Two air columns of 35 kg each hang from this rail at the back of a sprayer's boom. Taking its middle as datum, it is held from the front by two upright stays, 10 mm thick, at 110 mm either side. Each column hangs on a sleeve 140 mm long with a 55 mm square bore, whose centre must be adjustable from 190 to 320 mm off the middle and is then locked by two M12 screws from below. A column's mass lies 200 mm behind the rail and 950 mm below it, and its foot 1.74 m below; braking reaches 0.6 g. Forty rails a year, exposed to copper spray.

Torsion is the main load. A column's weight gives 343 N x 0.2 m = 69 N m, and braking adds 206 N x 0.95 m = 196 N m. A round tube would let the sleeves turn, so the section is square: 50x50x5, which leaves 5 mm of room in the sleeve for zinc and easy sliding.

The shear stress is 265,000/(2 x 45² x 5) = 13 MPa. Between stay and sleeve the tube twists so little that the column's foot moves about 2 mm. The 5 mm wall is there for the lock screws, whose tips press on it directly.

At 800 mm long it still carries the whole sleeve with its centre at 330 mm. It is S355, sawn and otherwise plain: no holes, so the sleeves can stand anywhere, and open ends that let zinc and water run out.

CAD program (build123d, mm):

```python
"""Cross tube, along z from one end; the rail's middle, the brief's datum, lies at z = 400."""

import math
from build123d import *

X, Y, Z = Vector(1, 0, 0), Vector(0, 1, 0), Vector(0, 0, 1)
CROSS_TUBE = (50, 50, 5)
CROSS_TUBE_L = 800


def sin(angle):
    return math.sin(math.radians(angle))


def cos(angle):
    return math.cos(math.radians(angle))


def around(radius, count, start=0):
    return [(radius * cos(start + 360 * k / count), radius * sin(start + 360 * k / count)) for k in range(count)]


def outline(corners):
    """The face inside corners (x, y) or (x, y, radius)."""
    arcs = []
    for k, corner in enumerate(corners):
        before, here, after = (Vector(*p[:2]) for p in (corners[k - 1], corner, corners[(k + 1) % len(corners)]))
        radius = corner[2] if len(corner) > 2 else 0
        u, v = (before - here).normalized(), (after - here).normalized()
        half = u.get_angle(v) / 2
        leg = radius * cos(half) / sin(half)
        arcs.append((here + u * leg, here + (u + v).normalized() * (radius / sin(half) - radius), here + v * leg))
    edges = []
    for (start, middle, end), following in zip(arcs, arcs[1:] + arcs[:1]):
        if (end - start).length > 1e-6:
            edges.append(Edge.make_three_point_arc(start, middle, end))
        if (following[0] - end).length > 1e-6:
            edges.append(Edge.make_line(end, following[0]))
    face = Face(Wire(edges))
    return face if face.normal_at().Z > 0 else -face


def rod(start, end, d, sides=0):
    """A cylinder from start to end, or a prism of that many sides and d across its flats."""
    way = Vector(end) - Vector(start)
    seat = Plane(start, z_dir=way)
    if not sides:
        return Solid.make_cylinder(d / 2, way.length, seat)
    return Solid.extrude(seat * outline(around(d / 2 / cos(180 / sides), sides, 180 / sides)), way)


section = CROSS_TUBE
length = CROSS_TUBE_L
through = ()
one_wall = ()

with BuildPart() as piece:
    with BuildSketch():
        if len(section) == 3:
            width, height, wall = section
            RectangleRounded(width, height, 2 * wall)
            RectangleRounded(width - 2 * wall, height - 2 * wall, wall, mode=Mode.SUBTRACT)
        else:
            Circle(section[0] / 2)
            if len(section) == 2:
                Circle(section[0] / 2 - section[1], mode=Mode.SUBTRACT)
    extrude(amount=length)
    reach = max(section)
    for holes, back in ((through, reach), (one_wall, 0)):
        for way, z, off, d in holes:
            centre = Z * z + (Y if way.X else X) * off
            add(rod(centre - way * back, centre + way * reach, d), mode=Mode.SUBTRACT)

result = piece.part
```
